- Connects two drive links to the first segment of a prosthetic finger.
- Datum: the finger's centre plane, x = 0; the pin lies along x.
- Segment: nylon, with one 1.97 mm bore right across. It holds the pin in a middle boss from x -2.6 to 2.6 and in the outer cheeks beyond ±6.55.
- On one side the bore opens into a 90° countersink, 4.4 mm across at x 7.9. Nothing may stand out of the finger there or at x -7.9. The flank falls away toward palm and fingertip: 2 mm from the bore's axis it is down to x 7.3 on the little finger.
- Links: bronze, 0.91 mm thick, from 2.7 to 3.61 mm on each side, with 2.1 mm eyes. They swing about 75° on the pin at every grip.
- The pin goes in last, through both links, and must neither turn nor creep out.
- Load: 170 N at overload, shared by the links.
- Sweat and dust; no seals.
- 800 a year.

One diameter has to be tight in the nylon and free in the links. At 2.03 mm the shank presses into the 1.97 mm bore and still has 0.07 mm of play in the eyes.

A knurl would hold harder, but it would have to pass through the eyes and would score them. The shank stays smooth, and the long press fit holds it.

Each link pulls with 85 N, 0.56 mm outside the middle boss. Nylon is too soft to clamp the pin at the boss's edge; its push spreads along the boss, so the lever runs on to the middle of each half, 1.86 mm in all. That bends the pin with 158 N·mm at most; over 0.82 mm³ it is 193 MPa. Stainless 303 yields at about 240 MPa even when soft, so it is strong enough, and it turns well.

The 90° head is 3.0 mm across, with a short straight edge instead of a sharp rim, and sinks into the countersink until its face is at x 7.3. It sets the depth when the pin is pressed home. At 15.0 mm overall, the tail ends at x -7.7, inside the finger, with a small bevel to start it in the bore.

A head that fills the countersink, 4.0 mm across with its face at x 7.9, would stand out of the finger: on the little finger the flank falls to x 7.3 at its rim, so up to 0.6 mm of the edge would be bare. The smaller head lies deeper on the same 90° cone. Its rim is only 1.5 mm from the axis, where the flank is still above x 7.3, so it stays inside.

The part in CadQuery (millimetres):

```python
"""Link pin. It passes the links' eyes, so it is smooth, and tight in its hole. The countersink's mouth lies on z = 0, which is x = 7.9 in the finger, and the head's face below it; the shank runs toward -z, the finger's -x"""

import cadquery as cq

PIN_D = 2
PIN_HEAD = 4.4  # across the countersink's cone at z = 0
HEAD_D = 3
HEAD_SINK = 0.6  # the face lies so deep, as the little finger's flank falls away to x = 7.3
PRESS = 0.03
LINK_HEAD_X = 7.9

tail, r = 2 * LINK_HEAD_X - 0.2, (PIN_D + PRESS) / 2  # the tail ends so far below z = 0
pin = (
    cq.Workplane("XZ")
    .polyline([
        (0, -HEAD_SINK),
        (HEAD_D / 2, -HEAD_SINK),
        (HEAD_D / 2, (HEAD_D - PIN_HEAD) / 2),
        (r, r - PIN_HEAD / 2),
        (r, 0.3 - tail),
        (r - 0.2, -tail),
        (0, -tail),
    ])
    .close()
    .revolve(360, (0, 0, 0), (0, 1, 0))
)

result = pin
```
